The welded bracket that holds a cladding head on a robot has two upright side plates. Between the flange and the head they narrow to a slanting neck, and there they could fold sideways. One piece is wanted to tie them together.

- Side plates: 6 mm mild steel, inner faces 158 mm apart.
- The neck runs at 40° to the tool face. Measured from the centre of that face, the piece may lie along a line from 45 ahead and 87 below to 145 ahead and 206 below.
- The head weighs 3.3 kg and hangs about 260 mm below the tool axis. With stops, count on 100 N in any direction.
- The bracket is welded and then oiled.
- 1,000 a year.

Two plates joined only at their ends rack like a parallelogram. A flat plate welded between them along the neck turns that into shear in its own plane, where it is very stiff: 100 N over 140 x 6 mm is about 0.1 MPa.

Strength therefore sets nothing. I choose 6 mm S235 because it matches the side plates and welds to them evenly. The plate is 158 wide, to touch both inner faces, and 140 long, which covers most of the neck and stays inside the given line.

It is a plain laser-cut rectangle with no bends. A 30 mm hole lies in the middle and four 9 mm holes on a 70 mm square round it. The corners stay sharp, so the weld edges run their full length. Small flat plates like this are deburred in a vibratory trough before welding.

The model, in FreeCAD:

```python
"""Web."""

import FreeCAD as App
import Part
from FreeCAD import Vector

BRACKET_WIDTH = 170
RIB = 6
INNER_WIDTH = BRACKET_WIDTH - 2 * RIB
LENGTH = 140
WEB_AT = App.Placement(Vector(94, 0, -146), App.Rotation(Vector(0, 1, 0), 50))


def hole(d, x=0, y=0):
    return Part.makeCylinder(d / 2, RIB + 2, Vector(x, y, -1))


plate = Part.makeBox(LENGTH, INNER_WIDTH, RIB, Vector(-LENGTH / 2, -INNER_WIDTH / 2, 0))
holes = [hole(30)] + [hole(9, x, y) for x in (-35, 35) for y in (-35, 35)]

result = plate.cut(holes).transformed(WEB_AT.toMatrix())
Part.show(result)
```
